Four of these hold a steel shelf of electrical units above the base plate of a transport cart.

- Base plate's top to shelf's underside: 118 mm, alike on all four so that the shelf lies flat.
- Below: an M6 stud stands 12 mm out of the base plate at each place.
- Above: the shelf is 3 mm thick with 6.6 mm holes. An M6 thread, 12 mm long under its head or shoulder, comes down through each.
- Load: 5 kg of shelf and units on the four, and 100 N from a fitter's hand at the shelf's end.
- Each must be tightened with a common spanner from the side.
- Wet dust gets in from the castors beneath.
- 1,200 a year.

At 1,200 a year the cheapest post is one that needs no outside machining. It is cut from 13 mm hexagon bar in free-cutting steel, which a 13 mm spanner holds anywhere along its length, then faced to 118 mm and tapped at both ends.

Each thread is M6 and 14 mm deep in an 18 mm core hole. The stud below enters by 12 mm and the screw above by 12 − 3 = 9 mm, so neither reaches the thread's end before the faces close. The wall beside the thread is (13 − 6) / 2 = 3.5 mm. The load hardly matters: even 300 N on one post is under 3 N/mm² over the tapped section. Zinc plating keeps off the damp.

CAD program (CadQuery, mm):

```python
"""Shelf post."""

import math

import cadquery as cq

BASE_Z = 25
BASE_T = 8
FLOOR = BASE_Z + BASE_T
POST_AF = 13
POST_TAP = 14
POST_DRILL = 18
SHELF_Z = 151
SHELF_POST_L = SHELF_Z - FLOOR
length = SHELF_POST_L

part = cq.Workplane("XY").polygon(6, POST_AF / math.cos(math.pi / 6)).extrude(length)
for end in ("<Z", ">Z"):
    part = part.faces(end).workplane().hole(6, POST_TAP)
    part = part.faces(end).workplane().hole(5, POST_DRILL)

result = part
```
